The storage latch of a hand nipper must not flop about during work. This spring lies along the inside of the handle and presses on the latch's hub. The datum is the centre of its 2 mm fixing rivet on the handle's flat inner face, with x toward the latch and z away from the face. The face is flat from x = −3 to 10.8.

The latch hinges at x = 29.2, z = 8.5, and its hub reaches about 3.6 mm from there toward the handle. From x = 25 onward the spring has to work inside a slot 1.7 mm wide. The latch's tail stops against the spring's end, which must therefore lie at x = 30.3 when fitted; a finger may push on it with about 30 N. It is washed and steam sterilised at 134 °C with the tool. Production is 20,000 a year.

A leaf fits the long, shallow room beside the handle, and stainless 301 spring strip needs no coating against steam. I use 0.76 mm strip, stamped and then formed.

The root is 5.5 mm wide with a round end, which leaves 1.65 mm of metal on each side of the 2.2 mm rivet hole. It lies flat on the handle as far as the foot at x = 10. There it rises to a knee at x = 14.5, 2.8 mm off the face, and runs on at a shallow slope to the hub. The bends have 4 and 8 mm radii, gentle enough for hard strip.

Between x = 12 and 23.4 the leaf tapers to 1.5 mm, so that it enters the slot with 0.1 mm each side. Its square end at x = 30.3 is the latch's stop.

The shape given is the fitted one. The leaf is formed with its free tip about 3 mm further from the handle, and that preload gives the friction on the hub.

The part in CadQuery (millimetres):

```python
"""Latch spring."""

import math

import cadquery as cq

THICK = 9
LEAF_FLAT = [(66, 17.4, 60), (86, 19.9, 35)]
PIN_AT = (102, 13.3)  # the latch's hinge; like LEAF_FLAT and LEAF_X, measured from the nipper's pivot
LEAF_X = 72
LEAF_T, LEAF_W, LEAF_TIP_W = 0.76, 5.5, 1.5
LEAF_FOOT, LEAF_KNEE, LEAF_TAPER = 10, (14.5, 2.8), (12, 23.4)  # from the rivet: x; x and z; x from and to
LEAF_BEND_R = (4, 8)
LEAF_END = (0.55, 3.7)  # from the hinge pin
STUD_D = 2
LEAF_HOLE = STUD_D + 0.2
FLAT_FROM, FLAT_TO = (cq.Vector(*corner[:2]) for corner in LEAF_FLAT)
FLAT = FLAT_TO - FLAT_FROM
LEAF_SEAT = cq.Plane(FLAT_FROM + FLAT * ((LEAF_X - FLAT_FROM.x) / FLAT.x), FLAT, cq.Vector(FLAT.y, -FLAT.x, 0))


def leaf_line():
    """Corners (x, z) of the leaf's face toward the handle; its end lies on the latch's cam."""
    end = LEAF_SEAT.toLocalCoords(cq.Vector(PIN_AT[0] + LEAF_END[0], PIN_AT[1] + LEAF_END[1] + LEAF_T, 0))
    return [(-LEAF_W / 2, 0), (LEAF_FOOT, 0), LEAF_KNEE, (end.x, end.z)]


def leaf_path():
    """The leaf's line with its corners bent to LEAF_BEND_R."""
    line = [cq.Vector(*corner) for corner in leaf_line()]
    path = cq.Workplane("XZ").moveTo(line[0].x, line[0].y)
    for before, corner, after, radius in zip(line, line[1:], line[2:], LEAF_BEND_R):
        back, ahead = (before - corner).normalized(), (after - corner).normalized()
        reach = radius / math.tan(back.getAngle(ahead) / 2)
        start, stop = corner + back * reach, corner + ahead * reach
        path = path.lineTo(start.x, start.y).tangentArcPoint((stop.x, stop.y), relative=False)
    return path.lineTo(line[-1].x, line[-1].y)


wide, narrow = LEAF_TAPER
end = leaf_line()[-1][0] + 1

outline = (
    cq.Workplane("XY")
    .circle(LEAF_HOLE / 2)
    .moveTo(0, -LEAF_W / 2)
    .lineTo(wide, -LEAF_W / 2)
    .lineTo(narrow, -LEAF_TIP_W / 2)
    .lineTo(end, -LEAF_TIP_W / 2)
    .lineTo(end, LEAF_TIP_W / 2)
    .lineTo(narrow, LEAF_TIP_W / 2)
    .lineTo(wide, LEAF_W / 2)
    .lineTo(0, LEAF_W / 2)
    .threePointArc((-LEAF_W / 2, 0), (0, -LEAF_W / 2))
    .close()
    .extrude(THICK, both=True)
)

result = (
    cq.Workplane("YZ", origin=(-LEAF_W / 2, 0, 0))
    .center(0, LEAF_T / 2)
    .rect(2 * LEAF_W, LEAF_T)
    .sweep(leaf_path())
    .intersect(outline)
)
```
